A standby generator stands outdoors in a sheet-steel housing with five door openings. This part seals the upright sides of those openings against rain and rattle.

- Each side of an opening has a powder-coated lip, 1,270 mm high. Measured from the opening's side face, the lip is flat from 2 to 20 mm.
- When a door is latched, its folded edge, 2 mm thick, stands 4 mm in front of the lip. It lands between 4 and 7 mm from the side face.
- Tall doors reach from 4 to 1,266 mm above the sill, small ones from 748 to 1,266 mm. One part must serve all ten lips.
- A technician closes the doors by hand, often in rain.
- Outside air reaches 40 °C.
- 4,000 are needed a year.

The seal must fill a 4 mm gap and still let a hand shut the door, so I use soft closed-cell foam, 6 mm thick. Open-cell foam, pressed so little, would soak up rain and let it through. The door's edge presses it in by 2 mm, a third of its thickness. A 4 mm strip would only touch.

The edge is just 2 mm wide, but the strip is 16 mm wide. It lies from 3 to 19 mm on the lip: clear of the bend, under the edge where that lands at 4 mm, and with the rest of its width as area for the adhesive.

It is 1,262 mm long and ends level with the tall doors. Small doors press only its upper 518 mm, but one length for all ten lips is simpler to cut and stock than two. A plain rectangle comes from bought strip and needs no mould.

The part in OpenSCAD (millimetres):

```openscad
// Door seal. x = 0 is the middle of its width, 11 mm from the opening's side face;
// y = 0 is the lip's front, with the door toward -y; z = 0 is the sill.

$fn = 96;

WALL_H = 1270;
DOOR_GAP = 4;
SEAL_W = 16;
SEAL_T = 6;

translate([-SEAL_W / 2, -SEAL_T, DOOR_GAP])
    cube([SEAL_W, SEAL_T, WALL_H - 2 * DOOR_GAP]);
```
